A telescopic handrail upright is set in height by a sprung plunger, and this part holds the plunger on the outer tube. That tube is mild steel, 44.45 mm outside and 2.1 mm thick; inside it slides a 38.1 mm tube, also 2.1 mm thick, with 8.5 mm holes. The plunger has an M12 thread 16 mm long under its seat, and an 8 mm pin that stands 8 mm beyond the thread and draws back by 8 mm. Latched, the pin must pass right through the inner tube's wall; drawn, it must clear that tube. Nothing but the pin may stand into the outer tube's bore. A patient leaning on the rail puts 500 N on the pin. We need 180 a year.

The tube's 2.1 mm wall is too thin for an M12 thread, so I weld in a boss. It is a slice of 19.05 mm round bar in S235, sawn 17 mm long, drilled, and tapped M12 after welding so that heat can't distort the thread. It stands in a matching hole in the tube's wall, with its inner end 20.1 mm from the tube's axis, level with the bore.

The length follows from the pin. The seat comes 37.1 mm from the axis. Latched, the tip is at 13.1 mm, which is 3.9 mm past the inner tube's wall. Drawn, it is at 21.1 mm, 2 mm clear of the inner tube. A boss of 12 mm would leave the drawn pin still in its hole. The thread ends 1 mm inside the boss, and 3.5 mm of steel remains round it. A plain ring has no right way round, so the welder can't turn it wrongly. But the hole doesn't stop it at its depth, and about 1 mm too deep it would rub on the inner tube. So a gauge must hold it with 14.9 mm standing out from the crown of the tube while it is tacked.

The model, in build123d:

```python
"""Index boss. It stands in a hole in a tube's wall, and is tapped M12 after welding."""

from build123d import *

BOSS_D = 19.05
BOSS_L = 17
Z = Vector(0, 0, 1)
CUT = Mode.SUBTRACT


def rod(at, along, d, length, bore=0, mode=Mode.ADD):
    """A round boss or tube from a point along a direction."""
    with BuildSketch(Plane(origin=at, z_dir=along), mode=Mode.PRIVATE) as section:
        Circle(d / 2)
        if bore:
            Circle(bore / 2, mode=CUT)
    extrude(section.sketch, length, mode=mode)


d = BOSS_D
bore = 12
length = BOSS_L

with BuildPart() as ring:
    rod((0, 0, 0), Z, d, length, bore)

result = ring.part
```
